Inside a prosthetic forearm, a carrier must hold a battery of 58 x 31 x 18 mm (72 g) and a controller of 66 x 26 x 13.5 mm (26 g), both with their long edges rounded to 3 mm, behind the wrist's collar. It fixes to the collar's flat rear face by two M2.5 threads, 21.6 mm either side of the axis. Measured from that face, both boxes start at 10 mm; the battery lies from 15.5 mm below the axis to 2.5 above, the controller from 4 to 17.5 above. A two-pole power socket, 10.2 x 5.2 x 10.7 mm, has to be held below the battery with its mouth toward the elbow, and its leads run to a connector on the axis at the collar, 16 mm across, which stands 3 mm out of the face. A lead from the controller's front end runs there too. A 2 mm vent in the face, 10 mm above the axis, must stay open. The loaded carrier slides in through a round opening of 49 mm. Battery and controller must come out toward the elbow without tools. We need 120 a year.

Two boxes, a connector and snap arms in one piece suit powder printing in PA12: there are no undercuts to avoid, and the arms can bend often.

Each box slides into a sleeve with 0.2 mm of play and 1.2 mm walls, 1.1 mm between the two. The sleeves end 51 mm from the collar, and from there two arms, 6 mm high, run on along each box and catch its end with a 0.6 mm barb. The battery's arms are the shorter, 17.5 mm to the barb, and bend with a strain of 1.5 x 1.2 x 0.6 / 17.5² = 0.4 %, which PA12 takes again and again. All four barbs stand 0.5 mm behind the boxes, because powder printing holds about ±0.3 mm over such lengths: with only 0.1 mm, the barbs of a short print would rest on a box's sides and not catch its end. This gives each box 0.5 mm of play lengthwise, of which a short print leaves 0.2 mm.

A 3 mm flange, 48.2 mm wide, carries the two screws and still passes the opening. Under the battery's sleeve a trough with 1.2 mm ribs takes the power socket for bonding. Its end wall is the stop when the plug is pushed in, and is open for 8 mm in the middle for the solder cups. A notch 5 mm wide lets the leads up to the axis, where a window 20 mm wide and 25 mm high clears the connector, the controller's lead and the vent.

The part in build123d (millimetres):

```python
"""Cradle. It holds battery and controller behind the collar, each by two springy arms with a barb, and the power lead's socket in a trough underneath.
X runs along the wrist's axis toward the hand, and Z upward; the collar's rear face lies at x = -34."""

from build123d import *

CUT = Mode.SUBTRACT
COLLAR_REAR = -34
BATTERY, CONTROLLER, CRADLE_WALL = (-102, -44, 15.5, -15.5, 2.5), (-110, -44, 13, 4, 17.5), 1.4  # x0, x1, half width, z0, z1
CRADLE_REAR, CRADLE_PLAY, CRADLE_BARB, CRADLE_ARM = -85, 0.2, 0.6, 6
CRADLE_SCREWS = ((-21.6, 0), (21.6, 0))
XT_SIZE = (10.2, 5.2)
XT_SOCKET = 10.7
XT_PAD, XT_RIB, XT_CUPS, LEAD_NOTCH = 1, (1.2, 4), 8, (13, 5)  # that socket's pad and ribs under the cradle, the gap for its solder cups, and the notch for its leads


def outline(*corners):
    """A flat face through corners (x, y), or (x, y, radius) where one is rounded."""
    face = Face(Wire.make_polygon([c[:2] for c in corners]))
    for x, y, radius in (c for c in corners if len(c) > 2):
        face = face.fillet_2d(radius, [face.vertices().sort_by_distance((x, y, 0))[0]])
    return face if face.normal_at().Z > 0 else -face


def upright(face, z0, z1):
    """A plan extruded along Z."""
    return Solid.extrude(Pos(0, 0, z0) * face, (0, 0, z1 - z0))


def lengthwise(face, x0, x1):
    """An end view (Y, Z) extruded along X."""
    return Solid.extrude(Pos(x0, 0, 0) * (Plane.YZ * face), (x1 - x0, 0, 0))


def block(x0, x1, y0, y1, z0, z1):
    return Solid.make_box(x1 - x0, y1 - y0, z1 - z0, Plane((x0, y0, z0)))


def rod(d, start, end):
    way = Vector(end) - Vector(start)
    return Solid.make_cylinder(d / 2, way.length, Plane(start, z_dir=way))


def oblong(u0, u1, v0, v1, radius):
    return outline((u0, v0, radius), (u1, v0, radius), (u1, v1, radius), (u0, v1, radius))


XT_SEAT = BATTERY[3] - CRADLE_WALL - XT_PAD

(rib, rib_high), trough = XT_RIB, XT_SIZE[0] / 2 + CRADLE_PLAY
with BuildPart() as cradle:
    for x0, x1, half, z0, z1 in (BATTERY, CONTROLLER):
        inner, outer, catch = half + CRADLE_PLAY, half + CRADLE_WALL, x0 - 0.5  # so far behind the box, a print that is 0.3 short still latches
        add(lengthwise(oblong(-outer, outer, z0 - CRADLE_WALL, z1 + CRADLE_WALL, 4), CRADLE_REAR, COLLAR_REAR))
        arm = ((CRADLE_REAR, outer), (catch - 2.5, outer), (catch - 2.5, inner), (catch - 0.6, half - CRADLE_BARB), (catch, half - CRADLE_BARB), (catch, inner), (CRADLE_REAR, inner))
        add([upright(outline(*((x, side * y) for x, y in arm)), (z0 + z1 - CRADLE_ARM) / 2, (z0 + z1 + CRADLE_ARM) / 2) for side in (-1, 1)])
    add(lengthwise(oblong(-24.1, 24.1, -3.5, 3.5, 3), COLLAR_REAR - 3, COLLAR_REAR))
    for x0, x1, half, z0, z1 in (BATTERY, CONTROLLER):
        add(lengthwise(oblong(-half - CRADLE_PLAY, half + CRADLE_PLAY, z0 - CRADLE_PLAY, z1 + CRADLE_PLAY, 3), CRADLE_REAR, x1), mode=CUT)
    add(block(BATTERY[1], 0, -10, 10, -11, 14), mode=CUT)
    add(block(COLLAR_REAR - LEAD_NOTCH[0], 0, -LEAD_NOTCH[1] / 2, LEAD_NOTCH[1] / 2, -30, 0), mode=CUT)
    with Locations((CRADLE_REAR, 0, XT_SEAT)):
        add(block(0, XT_SOCKET + rib, -trough - rib, trough + rib, -rib_high, XT_PAD))
        add([block(0, XT_SOCKET, -trough, trough, -rib_high, 0), block(0, 2 * XT_SOCKET, -XT_CUPS / 2, XT_CUPS / 2, -rib_high, 0)], mode=CUT)
    add([rod(2.9, (-50, y, z), (0, y, z)) for y, z in CRADLE_SCREWS], mode=CUT)

result = cradle.part
```
